A rubber end stop on a moving beam needs a seat that passes its blow, up to 7 kN, to the plate closing the beam's end. Measure from that plate's inner face and from a machined bed in the beam. The bed is 24 mm wide, with two M6 threads, 13 mm deep, at 7 and 19 mm and 11.5 mm from one side; beside it the floor stands 4 mm higher, the room is 50 mm wide at the top, centred on the threads, and a steel strip passes 36 mm above the bed. The rubber's shoulder, 38 x 12 mm, must rest at 34 mm, its middle 29 mm above the bed; behind it is a round-ended tenon 30.5 x 6.5 mm, 6 mm long, to be gripped by squeezing. Two go in each axis, 2,000 a year.

The blow should go straight through to the end plate, not into the two M6 screws, so the block fills the whole 34 mm between rubber and plate. It is 46 mm wide and 35.5 mm high, which leaves 0.5 mm under the strip.

The screws need access from above. A slot 12 mm wide, open at the back, gives it and leaves a cheek 17 mm wide on each side. Above the foot these carry 7,000 / (2 × 17 × 22.5) = 9 MPa. The 13 mm foot lets M6 x 25 screws grip over 12 mm of thread.

The pocket is 30 x 6 mm, 0.5 mm smaller than the tenon each way, so the rubber holds by its own squeeze; it is 6.5 mm deep, so the tenon does not bottom. A 22 mm foot stands in the bed. Milled from 6061-T6 bar.

The model, in CadQuery:

```python
"""Buffer holder. Its pocketed face lies on x = 0, the end plate's inner face on x = 34, and its foot on z = 0, the bed."""

import cadquery as cq

CLEARANCE = {3: 3.4, 5: 5.5, 6: 6.6, 8: 9}
EDGE = 0.5  # room behind the tenon
STROKE = 800
PROFILE_L = 1240
CHAMBER_Z = 60
RAIL_W = 23
RAIL_Z = 56
NOSE_X = 162
NOSE_Z = 79
BUFFER_H = 12
BUFFER_L = 24
TENON_W = 30
TENON_H = 6
TENON_L = 6
BUFFER_X, BUFFER_Z = STROKE / 2 + NOSE_X, NOSE_Z + BUFFER_H / 2  # the middle of its face: x from the beam's middle, z from the beam's underside
HOLDER_X = BUFFER_X + BUFFER_L
HOLDER_L = PROFILE_L / 2 - HOLDER_X  # it backs on the end cap
HOLDER_W, HOLDER_TOP, HOLDER_RECESS_W, HOLDER_FOOT_H, HOLDER_SCREW_X = 46, 91.5, 12, 13, (15, 27)
HOLDER_FOOT_W, HOLDER_STEP = RAIL_W - 1, CHAMBER_Z - RAIL_Z + 1  # it stands in the bed

foot = cq.Workplane("XY").box(HOLDER_L, HOLDER_FOOT_W, HOLDER_STEP, centered=(False, True, False))
body = cq.Workplane("XY", origin=(0, 0, HOLDER_STEP)).box(
    HOLDER_L, HOLDER_W, HOLDER_TOP - RAIL_Z - HOLDER_STEP, centered=(False, True, False)
)

# room for the screws; the cheeks beside it pass a blow on to the end cap
recess = (
    cq.Workplane("XY", origin=(HOLDER_L, 0, HOLDER_FOOT_H))
    .slot2D(2 * (HOLDER_L - HOLDER_SCREW_X[0]) + HOLDER_RECESS_W, HOLDER_RECESS_W)
    .extrude(HOLDER_TOP - RAIL_Z)
)
pocket = (
    cq.Workplane("YZ", origin=(0, 0, BUFFER_Z - RAIL_Z))
    .slot2D(TENON_W, TENON_H)
    .extrude(TENON_L + EDGE)
)
screws = (
    cq.Workplane("XY")
    .pushPoints([(x, 0) for x in HOLDER_SCREW_X])
    .circle(CLEARANCE[6] / 2)
    .extrude(HOLDER_FOOT_H)
)

result = foot.union(body).cut(recess).cut(pocket).cut(screws)
```
